The dust bin of a floor robot lifts out upward by its lid, which is also the middle of the visible deck. Please design that lid. Datum: the centre of the deck opening in plan (the bin's box is not centred on it: it runs from y −52 to 10.5), heights above the floor.

- Deck opening: ends on a 106.75 radius; long edges are 685 radius arcs, 58.35 from the centre. Deck surface at z 82. Fingers grip the lid's long edges from scoops beside it.
- Recess floor below the edge: z 77. The bin can be pushed 0.6 below its latched height.
- Bin roof: z 71, with 3.3 mm holes at (±86, −32) and (±86, 7.8), open from below.
- Button: a 37 × 22 oval at the centre. Its ears, out to y ±12, must stop at z 78.2 on the way up.
- Two latches, 7 wide, top at z 74.9, slide along x between 5 and 95 on each side. They and their springs must not rise.

The full bin weighs under 0.5 kg. Quantity: 50,000 yearly.

ABS, injection moulded, gives a textured face to match a deck and is stiff enough for a 5 N lift. The plate is 2.5 mm thick, with a 1.8 mm skirt for the fingers. The skirt ends at z 77.6, so the bin can still go down 0.6 mm before it meets the recess.

The outline stands 0.5 mm inside the deck's round ends and 0.6 mm inside its long edges. Four bosses reach down to the roof at z 71 and take screws from below, so the face stays clean.

Round the oval a collar runs down to z 78.2. It guides the button with 0.3 mm play, and its end stops the ears. A 1.4 mm rib above each latch ends at z 75.0, which leaves 0.1 mm: the latch slides but can't tip, and its spring stays in place. Two cross ribs at x ±45 stiffen the plate.

CAD program (CadQuery, mm):

```python
"""Bin top."""

import math
import cadquery as cq

SIDES = (-1, 1)  # left, right
WALL = 2.5
CASE_WALL = 2  # thickness of the bin's roof
DRAFT = 1
DEEP_DRAFT = 0.6  # ribs, bosses and bores
BOSS_D = 6
PILOT_D = 2.3
DECK_Z = 82
SEAM_R, SEAM = 106.5, 0.5
PANEL_HALF, PANEL_ARC_R = 58, 685  # the bin's top: half its width and the radius of its long edges
OVAL = (37, 22)
LEDGE_Z = 77  # floor of the recess under the bin's top
BIN_Z1 = 69
BIN_SCREWS = [(s * 86, y) for s in SIDES for y in (-32, 7.8)]
BIN_OPENING_X = 93
BIN_OVERTRAVEL = 0.6
LATCH_H = 3.8
BUTTON_FOOT_Z = 78.2


def slope(angle):
    return math.tan(math.radians(angle))


ROOF_TOP = BIN_Z1 + CASE_WALL
LATCH_Z = ROOF_TOP + 0.1


def frustum(centre, z0, z1, r, taper):
    """A round block with radius r at z0, narrowing toward z1."""
    height = abs(z1 - z0)
    way = cq.Vector(0, 0, math.copysign(1, z1 - z0))
    return cq.Solid.makeCone(r, r - height * slope(taper), height, cq.Vector(*centre, z0), way)


def barrel(grow, z0, z1):
    """A drafted block with the outline of the bin's top."""
    block = cq.Workplane(obj=frustum((0, 0), z0, z1, SEAM_R + grow, DRAFT)).rotate((0, 0, 0), (0, 0, 1), 90)
    for s in SIDES:
        block = block.intersect(frustum((0, s * (PANEL_ARC_R - PANEL_HALF)), z0, z1, PANEL_ARC_R + grow, DRAFT))
    return block


def oval(r, grow):
    return cq.Sketch().rect(OVAL[0] + 2 * grow, OVAL[1] + 2 * grow).vertices().fillet(r)


under, skirt = DECK_Z - WALL, LEDGE_Z + BIN_OVERTRAVEL
underside = cq.Plane(origin=(0, 0, under), xDir=(1, 0, 0), normal=(0, 0, -1))

top = barrel(-SEAM / 2, skirt, DECK_Z).faces(">Z").edges().fillet(0.5)
top = top.cut(barrel(-SEAM / 2 - 1.8, skirt, under))

# screw bosses, with drafted holes for thread-forming screws
for place in BIN_SCREWS:
    root_r = BOSS_D / 2 + (under - ROOF_TOP) * slope(DEEP_DRAFT)
    top = top.union(frustum(place, under, ROOF_TOP, root_r, DEEP_DRAFT))
    top = top.cut(frustum(place, ROOF_TOP, under + 0.4, PILOT_D / 2, DEEP_DRAFT))

collar = (
    cq.Workplane(underside)
    .placeSketch(oval(OVAL[1] / 2 + 1.4, 1.7))
    .extrude(under - BUTTON_FOOT_Z, taper=DRAFT)
)

# keep the latches and their springs down
rib_x0, rib_x1 = OVAL[0] / 2 + 1, BIN_OPENING_X - 2
latch_ribs = (
    cq.Workplane(underside)
    .pushPoints([(s * (rib_x0 + rib_x1) / 2, 0) for s in SIDES])
    .rect(rib_x1 - rib_x0, 1.4)
    .extrude(under - (LATCH_Z + LATCH_H + 0.1), taper=DEEP_DRAFT)
)

cross_ribs = (
    cq.Workplane(underside)
    .pushPoints([(s * 45, 0) for s in SIDES])
    .rect(1.3, 2 * (PANEL_HALF - 6))
    .extrude(under - BUTTON_FOOT_Z, taper=DEEP_DRAFT)
)

button_opening = (
    cq.Workplane("XY", origin=(0, 0, BUTTON_FOOT_Z))
    .placeSketch(oval(OVAL[1] / 2, 0.3))
    .extrude(DECK_Z - BUTTON_FOOT_Z, taper=DEEP_DRAFT)
)

result = top.union(collar).union(latch_ribs).union(cross_ribs).cut(button_opening)
```
